This is the inner, fixed length of a folding drone arm. It joins the body to the arm's hinge. All stations are from its inner end, in mm.

- Body: a 35.0 bore holds it from 0 to 92. M4 screws come from above and below at 29 and 60; their heads seat 23 from the axis.
- Hinge: a 35.0 bore holds it from 177 to its outer end at 223. The hinge has 3.1 holes on all four sides at 186 and 213.
- A finished harness, with a plug 16 × 8.5 in section, must pass through after the tube's own fittings are in.

The rotor lifts with 150 N at station 640. Spray chemicals and water reach the outside. Make 12,000 a year.

The largest moment is at the body's mouth: 150 N × 548 mm = 82 N m. A drawn 6061-T6 tube of 35 mm with a 2 mm wall takes that at 52 MPa. Even three times as much, at the edge of a hole, would stay below its yield of 275.

Drawn tube isn't true enough for two close sockets. I turn the ends to 34.9 mm, over 93 and 47 mm, so that they slide in with 0.1 mm of play, and chamfer them.

A through-bolt would block the harness. Instead, 6 mm holes take M4 rivet nuts, and short screws reach them from each side. With the nuts in, 21 mm stays clear for the plug. The holes are countersunk so that the nuts' heads lie under the surface and pass into the socket. Eight 3.1 mm holes take the hinge's rivets. All are drilled in one jig, and the tube is anodised against the chemicals.

The model, in FreeCAD:

```python
"""Root tube, along x with z up. x = 0 is at the arm's fold, so the tube's inner end lies at x = -240.
FOLD_R, COLLAR_END, SOCKET_STOP and ROOT_BOLTS are measured from the drone's middle."""

import FreeCAD as App
import Part
from FreeCAD import Vector

FOLD_R = 308
COLLAR_END = 160
SOCKET_STOP = 68
ROOT_BOLTS = (97, 128)
ROOT_NUT, ROOT_NUT_SINK = (6, 7.4, 6.5), 0.5  # countersunk rivet nut M4 as set: shank, head, length; it lies under the tube's face
TUBE_D, TUBE_WALL = 35, 2
TUBE_BORE = TUBE_D - 2 * TUBE_WALL
TUBE_PLAY, LEAD_IN = 0.1, 0.8  # in every socket for an arm's tube
ROOT_TUBE_END = -17
HINGE_START = -63
HINGE_RIVETS = (-54, -27)
RIVET_HOLE = 3.1


def turned(profile):
    """Revolves (radius, station) points about X."""
    points = [Vector(s, 0, r) for r, s in profile]
    section = Part.Face(Part.makePolygon([*points, points[0]]))
    return section.revolve(Vector(0, 0, 0), Vector(1, 0, 0), 360)


def drilled(at, along, d, depth, sunk=0):
    """sunk: the diameter of a countersink"""
    tools = [Part.makeCylinder(d / 2, depth, at, along)]
    if sunk:
        tools.append(Part.makeCone(sunk / 2, 0, sunk / 2, at, along))
    return tools


UP, DOWN = Vector(0, 0, 1), Vector(0, 0, -1)
PLUS_Y = Vector(0, 1, 0)
MINUS_Y = Vector(0, -1, 0)
ROUND_THE_TUBE = (UP, PLUS_Y, DOWN, MINUS_Y)
ROOT_TUBE_START = SOCKET_STOP - FOLD_R
ROOT_SEAT_D, ROOT_SEATS = TUBE_D - TUBE_PLAY, (COLLAR_END - SOCKET_STOP + 1, ROOT_TUBE_END - HINGE_START + 1)  # turned for body and hinge


def radial(x, way, r):
    return Vector(x, 0, 0) + way * r


root_tube_holes = []
for bolt in ROOT_BOLTS:
    for way in (UP, DOWN):
        root_tube_holes += drilled(radial(bolt - FOLD_R, way, TUBE_D / 2), -way, ROOT_NUT[0], 4, sunk=ROOT_NUT[1] + 2 * ROOT_NUT_SINK)
for x in HINGE_RIVETS:
    for way in ROUND_THE_TUBE:
        root_tube_holes += drilled(radial(x, way, TUBE_D / 2), -way, RIVET_HOLE, 4)

r = ROOT_SEAT_D / 2
inner, outer = ([(TUBE_BORE / 2, end), (r - LEAD_IN, end), (r, end + way * LEAD_IN), (r, end + way * seat), (TUBE_D / 2, end + way * seat)]
                for end, way, seat in zip((ROOT_TUBE_START, ROOT_TUBE_END), (1, -1), ROOT_SEATS))
tube = turned([*outer, *inner[::-1]])
for tool in root_tube_holes:
    tube = tube.cut(tool)

result = tube
Part.show(result)
```
